Beside each lower roll of a ring bender stands a free-turning roller that pushes the stock sideways against twist. It leans 38 degrees from upright and is screwed forward by up to 77 mm. We need 300 a year.

It runs between two eyes whose faces are 253 mm apart. From each a fixed pin, 16 mm across, reaches 25 mm inward. The pins bear only on the first 8 mm, so that one end may lead the other. Bronze bushes, 16 x 20 x 25 mm, go between roller and pins. Grease comes out of the pins' ends and must return through the bushes.

From the roller's axis, the lower roll's rim passes at 24 mm and the head's cover lies 34 mm behind. Steel stock with scale on it rubs along at up to 10 m/min. I estimate the side force at 5 kN, still to be tested.

Bright C45 bar, 35 mm across, serves as it comes: only the ends are machined. It leaves nearly 7 mm to the lower roll's rim. With 5 kN in the middle of a 245 mm span the bending moment is 306 N m, on 4,209 mm³ about 73 MPa, so there is reserve if the estimate proves low.

The length is 252 mm, which gives 0.5 mm of play at each eye.

Each end is bored 20 mm for its bush, with 7.5 mm of wall round it. The holes are blind, 28 mm deep plus the drill's cone. Grease from the pin fills the small pocket at the bottom and is then forced back through the bush; a hole right through would first have to be filled along the whole roller.

Scaly stock wears the surface, so the roller is hardened between the bush seats. The seats are ground last, after hardening has moved the steel.

CAD program (build123d, mm):

```python
"""Guide roller."""

from build123d import *

RIGHT = (1, 0, 0)
REAR = (0, 1, 0)
UP = (0, 0, 1)
DOWN = (0, 0, -1)
ORIGIN = (0, 0, 0)
CUT = Mode.SUBTRACT
POST_SPAN = 317
ROLLER_D = 35
EYE_IN = 32
ROLLER_L = POST_SPAN - 2 * EYE_IN - 1
BUSH_D = 20
BUSH_SEAT_L = 28


def at(point, axis=UP, x_dir=None):
    """The place at a point whose z runs along axis."""
    return Location(Plane(origin=point, x_dir=x_dir or (UP if abs(Vector(axis).Z) < 1e-6 else RIGHT if abs(Vector(axis).X) < 1e-6 else REAR), z_dir=axis))


def outline(points, plane=Plane.XZ):
    """A polygon; on Plane.XZ it is a half section to revolve about z."""
    with BuildSketch(plane) as sketch:
        Polygon(*points, align=None)
    return sketch.sketch


def steps(start, *lands, edge=1):
    """Half section of a shaft from (diameter, end) lands, with both ends chamfered."""
    points, z = [], start
    for d, end in lands:
        points += [(d / 2, z), (d / 2, end)]
        z = end
    first, last = points[0][0], points[-1][0]
    return outline([(0, start), (first - edge, start), (first, start + edge), *points[1:-1], (last, z - edge), (last - edge, z), (0, z)])


def holes(starts, along, *section):
    """Holes of one half section, (diameter, depth) from the mouth inward."""
    face = Face(Wire.make_polygon([ORIGIN, *((d / 2, 0, z) for d, z in section)]))
    with Locations(*[at(start, along) for start in starts]):
        add(Solid.revolve(face, 360, Axis.Z), mode=CUT)


def stepped(*sizes):
    """Section of a hole drilled in steps of (diameter, depth), each with the drill's cone under it."""
    section, start = [], 0
    for (d, depth), (smaller, _) in zip(sizes, [*sizes[1:], (0, 0)]):
        section += [(d, start), (d, depth)]
        start = depth + 0.3 * (d - smaller)
    return [*section, (0, start)]


with BuildPart() as part:
    revolve(steps(0, (ROLLER_D, ROLLER_L)), Axis.Z)
    for z, along in ((0, UP), (ROLLER_L, DOWN)):
        holes([(0, 0, z)], along, (BUSH_D + 1, 0), (BUSH_D, 0.5), (BUSH_D, BUSH_SEAT_L - 1), (BUSH_D - 0.4, BUSH_SEAT_L - 1), *stepped((BUSH_D - 0.4, BUSH_SEAT_L))[1:])

result = part.part
```
